Each rear foot of our laboratory balance is a plastic hand wheel on a threaded stud; this note covers the stud. Two per balance makes 6,000 a year.

Heights are from the bench with the foot at its middle setting. The wheel is injection-moulded, with a hub 14 mm across that reaches from the bench to 15 mm. Above it, a fixed M8 x 1.25 nut thread runs from 19 to 29 mm, with clear space up to 40 mm. Turning the wheel must raise it by 4 mm, until the hub meets the nut, or run it out by 3 mm.

Wheel and stud must turn as one, and the wheel must stay on when the balance is picked up. One foot may carry 256 N when somebody leans on the pan. Benches get wet with water and 70% ethanol.

The stud has to carry 256 N, turn with its wheel and stay in its nut over 7 mm of travel. I turn it from 303 stainless bar, which cuts freely and stands water and ethanol.

It is 28 mm long and starts 3 mm above the bench, so plastic and not steel touches the bench. Its top stands 2 mm above the nut at the middle setting; run out by 3 mm, it still reaches 9 mm into the nut. A 1 mm chamfer starts the thread.

The wheel is moulded round the lower end. A knurl there takes the turning, and a groove 3 mm wide and 1 mm deep keeps the wheel from pulling off. The groove leaves a 6 mm core, the weakest section: 256 / 28.3 mm² = 9 MPa, which is little for this steel.

The model, in CadQuery:

```python
"""Foot stud. M8 stud; the wheel is moulded round its knurled end and into the groove."""

import cadquery as cq

WHEEL_HUB_Z = 15
STUD_D = 8
STUD_Z = (3, 31)

r, (z0, z1) = STUD_D / 2, STUD_Z
result = (
    cq.Workplane("XZ")
    .polyline([(0, z0), (r, z0), (r, WHEEL_HUB_Z - 5), (r - 1, WHEEL_HUB_Z - 5), (r - 1, WHEEL_HUB_Z - 2),
               (r, WHEEL_HUB_Z - 2), (r, z1 - 1), (r - 1, z1), (0, z1)])
    .close()
    .revolve(360, (0, 0, 0), (0, 1, 0))
)
```
